In normal work the clamps may only open when the saw's carriage is fully back. A plunger valve on the frame's rear wall senses that, and something on the carriage has to press it.

With the carriage right back, measured rearward from the spindle's axis on the centre line, the free plunger's tip is at 485 mm and the wall's face at 500 mm. The plunger is 12 mm across, opens the valve after 3 mm and bottoms after 10 mm. It pushes back with up to 300 N.

You mount flat against the underside of the carriage's cross plate, whose rear edge is at 182 mm. Two M16 bolts are there at x ±42, 155 mm from the spindle. The plunger's axis lies 5 mm below that underside. The carriage can shift 0.4 mm sideways. It's wet and full of chips; one per saw, four a year.

The plunger has to move more than 3 and less than 10 mm, so I aim for 6: the tip goes at 485 + 6 = 491 mm. That leaves 3 mm beyond opening and 4 mm before it bottoms, and the tip still stays 9 mm off the wall.

A 10 mm plate flat under the cross plate has its middle 5 mm down, exactly on the plunger's axis. The push therefore runs straight along the plate and doesn't bend it. The free tongue is 30 mm wide and 309 mm long, and buckles only near 14 kN. Its width also covers the 12 mm plunger with plenty over for sideways play.

The shape is a laser-cut T in S355: a foot 128 mm wide round the two 17.5 mm holes, tapering into the tongue through 60 mm radii. It needs no bends and no milling, since a millimetre either way at the tip does no harm.

The model, in CadQuery:

```python
"""Striker. Presses the home valve when the carriage is right back."""

import cadquery as cq

SPINDLE_BACK = 580
WALL_REAR = 1100
STRIKER_T = 10
STRIKER_BOLTS = [(-42, 155), (42, 155)]
PLUNGER_OUT = 35
PLUNGER_PRESSED = 6
CLEAR = {6: 6.6, 8: 9, 10: 11, 12: 13.5, 16: 17.5, 20: 21}


def both(points):
    """The points, and their mirror images in x."""
    return [*points, *[(-p[0], *p[1:]) for p in reversed(points)]]


(x, y), tip = STRIKER_BOLTS[1], WALL_REAR - PLUNGER_OUT + PLUNGER_PRESSED - SPINDLE_BACK
striker = (
    cq.Workplane("XY")
    .polyline(both([(x + 22, y - 22), (x + 22, y + 25), (15, y + 90), (15, tip)]))
    .close()
    .extrude(STRIKER_T)
)

# Tip, neck and foot corners
striker = striker.edges("|Z").edges(">Y").fillet(3)
striker = striker.edges("|Z").filter(lambda e: abs(e.Center().y - (y + 90)) < 1).fillet(60)
striker = striker.edges("|Z").filter(lambda e: e.Center().y < y + 26).fillet(15)

striker = (
    striker.faces(">Z")
    .workplane(origin=(0, 0, STRIKER_T))
    .pushPoints(STRIKER_BOLTS)
    .hole(CLEAR[16])
)

result = striker
```
